Design the housing for the last gear stage of a crawler's wheel. It closes against a flat 6 mm aluminium arm; datum is that face and the wheel's axis. Two module 2 gears of 40 teeth, 84 mm over the tips, run in grease with axes 80 mm apart and reach 14 mm from the face. The wheel gear leaves through a 70 mm boss, sealed by a 70 x 78 x 5 ring. The gearmotor's face lies at 20 mm, with a 25 mm pilot and four M5 threads on a 42 mm circle; brake torque is 48 N·m. The rubber track bends round the wheel at 52.5 mm inner radius, its edge 4 mm from the face, and stones must stay out of it. Two M8 bolts, 134 and 158 mm from the axis, clamp arm and housing, which slide 2 mm either way. A 17 mm radius cam, centred 204 mm away beside the arm's end, must not slip off its bar. From 120 mm off the axis the housing lies in a frame, whose nearer web is 28.5 mm from the line between axis and cam; it is used either way up. A cable gland, 22 mm across, stands 177 mm along that line from the axis and 18.5 mm off it. Fixed ribs beside the arm end flush with its face. Yearly need: 4,000.

Gears, seal, motor and guard all want different shapes in one small piece, and 4,000 a year pays for a die, so it is an A380 casting. The joint face, both bores and all holes are then cut in one set-up, which holds the motor's pilot true to the dowels. The wheel's axle is pressed into the arm, so the 80 mm gear distance hangs on the arm's dowel holes as well.

The arm serves as the lid. Walls are 3 mm and the floor 5 mm, as deep as the seal. Round the wheel's axis the outside radius is 46.4 mm, so the case passes inside the track's bend, and the gear tips keep 1.4 mm at the joint, less toward the floor because of draft.

A 2.5 mm flange of 58 mm radius overlaps the track's edge with a 1.5 mm gap and keeps stones out round the whole half circle of the bend. Cut off 45 mm above and below the axis, it would miss the ribs beside the arm, but leave the last 31° of the bend at top and bottom unguarded, with 6 mm open between case and track. So it is carried on past the ribs, and there it is 2 mm thick, with its back 0.5 mm clear of the joint's plane. The tail has a 9 x 38 mm slot for the two bolts, and a 4 mm lug beyond it covers the cam. Two 6 mm dowels and two M5 screws fix the case to the arm.

The part in CadQuery (millimetres):

```python
"""Gear case. z = 0 is the face on the arm; x = 0 is the cam's centre, and the wheel's axis stands at x = 204."""

import math
import cadquery as cq

AXLE_X = 204
MODULE = 2
GEAR_TEETH = 40
PINION_TEETH = 40
MOTOR_X = AXLE_X - MODULE * (GEAR_TEETH + PINION_TEETH) / 2
MOTOR_PILOT = 25
MOTOR_PCD = 42
M5_SINK = 11.2
CASE_R, CASE_H, CASE_WALL, CASE_FLOOR, CASE_SLOPE = 46.4, 20, 3, 5, 50  # the greased case round the gears; the inner arm is its lid
CASE_DRAFT, CORE_DRAFT, CASE_SEAL_D = 1.5, 2.5, 78
GUARD_R, GUARD_T, GUARD_BACK = 58, 2.5, 0.5  # the flange along the track's edge; its back clears the ribs beside the arm
CASE_PIN_X, CASE_SCREW_X, CASE_BOSS_Z, CASE_BOSS_R, CASE_THREAD, CASE_DRILLED = 156, 172, 39.5, 5.5, 12, 15.5
TAIL_START, TAIL_H, FINGER_W, CASE_LUG_X, CASE_LUG_T = 35, 54, 12, 12, 4  # the lug keeps the inner cam on its bar
INNER_BOLTS_X = (46, 70)
SLOT_W = 9
SLOT_L = 14
DOWEL_D = 6
DOWEL_SUNK = 10.5
DOWEL_TIGHT = 5.97


def tan(degrees):
    return math.tan(math.radians(degrees))


def polar(r, degrees):
    return r * math.cos(math.radians(degrees)), r * math.sin(math.radians(degrees))


def about_x(half):
    """The corners of the lower half, and their mirror image about the first axis."""
    return half + [(c[0], -c[1], *c[2:]) for c in reversed(half)]


def contour(corners, z, inset):
    """The wire at height z through anticlockwise corners (x, y) or (x, y, radius), moved in by inset."""
    points, bends = [cq.Vector(c[0], c[1], z) for c in corners], []
    for k, corner in enumerate(corners):
        come, go = (points[k] - points[k - 1]).normalized(), (points[(k + 1) % len(points)] - points[k]).normalized()
        turn = math.atan2(come.cross(go).z, come.dot(go))
        left = cq.Vector(-come.y - go.y, come.x + go.x, 0).normalized()
        at = points[k] + left * (inset / math.cos(turn / 2))
        r = max(corner[2] - inset * math.copysign(1, turn), 0.3) if len(corner) > 2 else 0
        reach = r * abs(math.tan(turn / 2))
        bends.append((at - come * reach, at + left * math.copysign(r / math.cos(turn / 2) - r, turn), at + go * reach))
    edges = []
    for before, (start, middle, end) in zip(bends[-1:] + bends, bends):
        if (start - before[2]).Length > 1e-6:
            edges.append(cq.Edge.makeLine(before[2], start))
        if (end - start).Length > 1e-6:
            edges.append(cq.Edge.makeThreePointArc(start, middle, end))
    return cq.Wire.assembleEdges(edges)


def drafted(corners, z0, z1, draft):
    """A prism from z0 to z1 whose sides lean in by draft degrees; the corners hold at z0."""
    wires = [contour(corners, z, abs(z - z0) * tan(draft)) for z in (z0, z1)]
    return cq.Workplane(obj=cq.Solid.makeLoft(wires, True))


def oblong(x0, y0, x1, y1, *radius):
    return [(x0, y0, *radius), (x1, y0, *radius), (x1, y1, *radius), (x0, y1, *radius)]


def turned(corners):
    """The solid of revolution about z of corners (r, z)."""
    return cq.Workplane("XZ").polyline(corners).close().revolve(360, (0, 0, 0), (0, 1, 0))


def tapped(d, pitch, thread, depth):
    """A blind tapped hole from z = 0 up."""
    core = (d - pitch) / 2
    return turned([(0, 0), (d / 2, 0), (d / 2, thread), (core, thread), (core, depth), (0, depth + core / tan(59))])


def dowel_seat():
    """A blind hole from z = 0 up, reamed for a pressed dowel and drilled a little further."""
    r, core, depth = DOWEL_TIGHT / 2, (DOWEL_D - 0.3) / 2, DOWEL_SUNK + 0.5
    return turned([(0, 0), (r, 0), (r, DOWEL_SUNK), (core, DOWEL_SUNK), (core, depth), (0, depth + core / tan(59))])


CASE_PINS, CASE_SCREWS = [[(x, way * CASE_BOSS_Z) for way in (-1, 1)] for x in (CASE_PIN_X, CASE_SCREW_X)]
MOTOR_SCREWS = [polar(MOTOR_PCD / 2, 45 + 90 * k) for k in range(4)]
CASE_DEEP, TAIL_SHOULDER = CASE_H - CASE_FLOOR, TAIL_START - 2


def drive_outline():
    """Round both gears, with a tail that lies in the frame and slopes away under the gland."""
    knee, tail = MOTOR_X - CASE_R * tan(CASE_SLOPE / 2), TAIL_H / 2
    return about_x([
        (TAIL_START, -FINGER_W / 2 - 2, 3),
        (TAIL_SHOULDER + tail - FINGER_W / 2, -tail, 6),
        (knee - (CASE_R - tail) / tan(CASE_SLOPE), -tail, 4),
        (knee, -CASE_R, CASE_R),
        (AXLE_X + CASE_R, -CASE_R, CASE_R),
    ])


def case_skin():
    """z = 0 lies on the inner arm."""
    lead = CASE_SEAL_D / 2 + 0.5
    flange = (
        turned([
            (0, 0),
            (GUARD_R, 0),
            (GUARD_R - GUARD_T * tan(CORE_DRAFT), GUARD_T),
            (CASE_R + 0.1, GUARD_T),
            (CASE_R - 1, 2 * GUARD_T + 1),
            (0, 2 * GUARD_T + 1),
        ])
        .edges("%CIRCLE").edges(cq.selectors.RadiusNthSelector(1)).fillet(1.5)
        .rotate((0, 0, 0), (0, 0, 1), 180)
        .translate((AXLE_X, 0, 0))
        .intersect(drafted(oblong(AXLE_X - 1, -GUARD_R - 5, AXLE_X + GUARD_R + 5, GUARD_R + 5), 0, CASE_H, CORE_DRAFT))
    )
    # the flange slides over the ribs beside the arm
    ribs = drafted(oblong(AXLE_X - 5, CASE_R + 0.1, AXLE_X + GUARD_R, GUARD_R + 5), -1, GUARD_BACK, CORE_DRAFT)
    # the seal's lead-in
    lead_in = turned([(0, CASE_H - 1.3), (lead - 1.3, CASE_H - 1.3), (lead, CASE_H), (0, CASE_H)])
    return (
        flange
        .cut(ribs.mirror("XZ", union=True))
        .union(drafted(drive_outline(), 0, CASE_H, CASE_DRAFT))
        .union(drafted(oblong(CASE_LUG_X, -FINGER_W / 2, TAIL_START + 2, FINGER_W / 2, 2), 0, CASE_LUG_T, CORE_DRAFT))
        .cut(lead_in.translate((AXLE_X, 0, 0)))
    )


def case_lead(d, deep):
    """A drafted lead for a bore, from z = 0 up."""
    return turned([(0, 0), (d / 2, 0), (d / 2 - deep * tan(CASE_DRAFT), deep), (0, deep)])


def case_room():
    """What the die's core forms: the gears' room, two pockets and a slot in the tail, and leads for the bores."""
    r, boss, tail = CASE_R - CASE_WALL, CASE_BOSS_R, TAIL_H / 2 - CASE_WALL
    bosses = [
        corner
        for x in (CASE_PIN_X, CASE_SCREW_X)
        for corner in (
            (x - boss, -r, 1.5),
            (x - boss, boss - CASE_BOSS_Z, boss),
            (x + boss, boss - CASE_BOSS_Z, boss),
            (x + boss, -r, 1.5),
        )
    ]
    rail = SLOT_W / 2 + CASE_WALL + 0.8
    pocket = [
        (TAIL_START + 4.5, rail, 2),
        (MOTOR_X - CASE_R - 0.3, rail, 2),
        (MOTOR_X - CASE_R + 6, tail, 2),
        (TAIL_START + 4.5 + tail - rail, tail, 4),
    ]
    room = (
        drafted(about_x([(MOTOR_X - r, -r, r), *bosses, (AXLE_X + r, -r, r)]), 0, CASE_DEEP, CORE_DRAFT)
        .union(drafted(pocket, 0, CASE_DEEP, CORE_DRAFT))
        .union(drafted([(x, -y, bend) for x, y, bend in reversed(pocket)], 0, CASE_DEEP, CORE_DRAFT))
        .edges(">Z").fillet(0.8)
    )
    slot = oblong(INNER_BOLTS_X[0] - SLOT_L / 2, -SLOT_W / 2, INNER_BOLTS_X[1] + SLOT_L / 2, SLOT_W / 2, SLOT_W / 2)
    room = room.union(drafted(slot, CASE_H, 0, -2))
    for x, d in ((AXLE_X, CASE_SEAL_D), (MOTOR_X, MOTOR_PILOT)):
        room = room.union(case_lead(d - 0.5, CASE_H).translate((x, 0, 0)))
    for places, d in ((CASE_PINS, 5), (CASE_SCREWS, 3.8)):
        for x, y in places:
            room = room.union(case_lead(d, 3 * d).translate((x, y, 0)))
    return room


case = case_skin().cut(case_room())
for x, d in ((AXLE_X, CASE_SEAL_D), (MOTOR_X, MOTOR_PILOT)):
    case = case.cut(cq.Workplane("XY", origin=(x, 0, CASE_DEEP)).circle(d / 2).extrude(CASE_FLOOR))
case = (
    case
    .copyWorkplane(cq.Workplane(cq.Plane((MOTOR_X, 0, CASE_DEEP), (1, 0, 0), (0, 0, -1))))
    .pushPoints(MOTOR_SCREWS)
    .cskHole(5.5, M5_SINK, 90, CASE_FLOOR)
)
for places, hole in ((CASE_PINS, dowel_seat()), (CASE_SCREWS, tapped(5, 0.8, CASE_THREAD, CASE_DRILLED))):
    for x, y in places:
        case = case.cut(hole.translate((x, y, 0)))

result = case
```
